A gripper frame for sheet blanks has four arms that the customer sets for each job, and this part is one arm: it is screwed on a flat 9.5 mm plate by two M6 × 20 screws from below, 16 mm apart, and carries a suction cup holder that slides along it. The holder is 36 mm long, clamped by two M5 screws 24 mm apart in line with the arm, and its middle must be adjustable from 80 to 145 mm from the arm's inner end. One arm may have to hold the whole 5 kg at 3.7 g, or 181 N, when the lift stops hard; every gram rides at the end of a long robot arm, and 1,200 are needed a year.

Since weight counts and the quantity is the largest in the frame, I use 22 × 12.7 mm aluminium flat bar, sawn to 170 mm. Only a slot and two threads are added.

The through slot is 6.6 mm wide and runs from 36 to 164 mm. It takes both M5 screws of the holder, whose middle could then move from about 51 to 149 mm; the extra length inward only saves weight. The slot stops 6 mm before the outer end, which keeps the two sides tied together.

Two M6 threads sit at 9 and 25 mm from the inner end and go right through. The screws engage them by 10.5 mm.

The most loaded section is at the outer thread. With the holder at 148 mm, 181 N × 123 mm = 22.3 N m acts on 430 mm³, or 52 MPa. The alloy yields at about 240, so the bar won't stay bent. How far it gives depends on its stiffness: held at the outer thread, with 2,630 mm⁴ through the slot and a modulus of 69,000 MPa, it gives 181 × 123³ / (3 × 69,000 × 2,630) = 0.6 mm at the holder, and springs back.

The model, in FreeCAD:

```python
"""Spider bar."""

import FreeCAD as App
import Part
from FreeCAD import Vector

Z = Vector(0, 0, 1)
BAR = (170, 22, 12.7)
BAR_HOLES = (9, 25)


def pocket(point, length, width, depth):
    """A milled slot, length along x, cut down from point."""
    r = width / 2
    a = length / 2 - r
    outline = Part.Wire([
        Part.LineSegment(Vector(-a, -r, 0), Vector(a, -r, 0)).toShape(),
        Part.Arc(Vector(a, -r, 0), Vector(a + r, 0, 0), Vector(a, r, 0)).toShape(),
        Part.LineSegment(Vector(a, r, 0), Vector(-a, r, 0)).toShape(),
        Part.Arc(Vector(-a, r, 0), Vector(-a - r, 0, 0), Vector(-a, -r, 0)).toShape(),
    ])
    return Part.Face(outline).translated(point).extrude(-Z * depth)


length, wide, high = BAR
bar = Part.makeBox(length, wide, high, Vector(0, -wide / 2, 0))
bar = bar.cut(pocket(Vector((length + 30) / 2, 0, high), length - 42, 6.6, high))  # cup holders slide along it
for x in BAR_HOLES:
    bar = bar.cut(Part.makeCylinder(6 / 2, high, Vector(x, 0, high), -Z))

result = bar
Part.show(result)
```
